The rear wall of a bale wagon is built of hollow planks, and this rail finishes its top edge. When the floor runs backward, a round bale touches the wall just here. Datum: the top plank's middle plane, 45 mm below its upper shoulder.

- Plank: 25 mm thick, with a tongue that ends 51 mm above the datum.
- Two M8 rivet nuts in the plank's front face, 20 mm above the datum and 673 mm to each side of the middle; their heads stand out 1.5 mm.
- Corner posts: 1,400 mm apart; their tops are 32 mm above the datum.
- Load: 5 kN rearward, spread over a 1.2 m bale (half the bale's weight, as friction).
- No sharp edges toward people or bale wrap.
- 150 a year, used outdoors and in damp barns.

The section stays the same over the full width, so this is an extrusion in 6063-T6, sawn to 1,392 mm, drilled and left bare. It slips between the posts with 4 mm at each end.

A groove 26.9 mm wide straddles the plank, the rivet nuts' heads and 0.4 mm of play. Its roof rests on the tongue. Two 9 mm holes in the 3 mm front leg take the screws.

Behind the plank is a hollow nose 17.6 mm deep, with walls of 2.5 and 3 mm. It puts metal far from the front leg, where it resists bending best. The load gives 5,000 x (2 x 1,392 - 1,200) / 8 = 1.0 kN m; over a modulus of about 7.5 cm³ that is 130 MPa, even if the plank gave no help. The nose's corners are rounded to 4 and 5 mm. The ends stand 23 mm above the posts, where hands and bale wrap can reach them, and the saw leaves their edges sharp. So the outer edges of both ends are filed round to 1 mm, and the inner ones are deburred.

The model, in build123d:

```python
"""Wall cap.

x runs up from the datum, y toward the bale, and z along the rail from its middle. WALL_Z and CAP_Z are heights over the wagon's feet.
"""

import math
from build123d import *

FRAME_T = 3
CLEAR = {5: 5.5, 6: 6.6, 8: 9, 10: 11, 12: 13.5, 14: 15.5, 16: 17.5, 24: 25}  # clearance holes
PLANK_T = 25
WIDE = 200
NARROW = 100
PLANK_PLAY = 0.4
WALL_Y, WALL_Z, WALL_HALF = 42, 378, 696
WALL_SCREWS = {WIDE: (35, 175), NARROW: (35,)}  # up from a plank's lower edge
WALL_SCREW_X = 673
RIVET_NUT = dict(hole=11, head=16, head_t=1.5, long=18, thread=8, neck=9)  # M8
CAP_Z, CAP_REAR = (833, 888), 24
EDGE_R = 1  # outer edges of the sawn ends, and the two lower edges along the rail
SIDES = (1, -1)  # the rail's two ends


def end(y):
    """The plane at y, drawn in (x, z); it extrudes toward -y."""
    return Plane.XZ.offset(-y)


def outline(*corners):
    """A face through corners (u, v), or (u, v, radius) where the corner is round."""
    ends, edges = [], []
    for k, corner in enumerate(corners):
        at, before, after = (Vector(*c[:2]) for c in (corner, corners[k - 1], corners[(k + 1) % len(corners)]))
        if len(corner) == 2:
            ends.append((at, None, at))
            continue
        a, b = (before - at).normalized(), (after - at).normalized()
        half = math.radians(a.get_angle(b)) / 2
        leg = corner[2] / math.tan(half)
        ends.append((at + a * leg, at + (a + b).normalized() * (corner[2] / math.sin(half) - corner[2]), at + b * leg))
    for (first, middle, last), following in zip(ends, ends[1:] + ends[:1]):
        if middle is not None:
            edges.append(Edge.make_three_point_arc(first, middle, last))
        if (following[0] - last).length > 1e-6:
            edges.append(Edge.make_line(last, following[0]))
    return Face(Wire(edges))


def holes(plane, d, points, depth=20):
    """Round holes at points of a plane, reaching depth to either side of it."""
    with Locations(plane), Locations(*points):
        Cylinder(d / 2, 2 * depth, mode=Mode.SUBTRACT)


def wall_planks():
    """Width and lower edge of each plank of the rear wall."""
    return [(WIDE, WALL_Z), (NARROW, WALL_Z + WIDE), (WIDE, WALL_Z + WIDE + NARROW)]


def wall_screws_z():
    return [z + up for wide, z in wall_planks() for up in WALL_SCREWS[wide]]


def cap_section():
    """The top rail about the wall's middle plane: it straddles the top plank, with a hollow nose to the rear."""
    high, half, nose = CAP_Z[1] - CAP_Z[0], PLANK_T / 2, CAP_REAR - WALL_Y - PLANK_T / 2
    leg = half + RIVET_NUT["head_t"]
    with BuildSketch() as section:
        # the lower corners of the front leg and of the nose's front wall get their EDGE_R below, with the ends
        add(outline((0, nose, 4), (high, nose, 5), (high, leg + FRAME_T, 3), (0, leg + FRAME_T), (0, leg), (high - 4, leg), (high - 4, -half - PLANK_PLAY), (0, -half - PLANK_PLAY)))
        with Locations((high / 2, (nose - half - PLANK_PLAY) / 2)):
            RectangleRounded(high - 6, -nose - half - PLANK_PLAY - 5, 2, mode=Mode.SUBTRACT)
    return section.sketch


with BuildPart() as cap:
    with BuildSketch():
        add(cap_section())
    extrude(amount=WALL_HALF, both=True)
    across = cap.edges().filter_by(Axis.Y).group_by(Axis.X)  # at the ends; from the top ones the rounding runs on round the nose and down the front
    along = cap.edges().filter_by(Axis.Z).group_by(Axis.X)[0].group_by(Axis.Y)  # the lower edges, from the rear
    fillet([*across[0], *across[-1], *along[1], *along[-1]], EDGE_R)
    holes(end(PLANK_T / 2), CLEAR[8], [(wall_screws_z()[-1] - CAP_Z[0], way * WALL_SCREW_X) for way in SIDES], 6)

result = cap.part
```
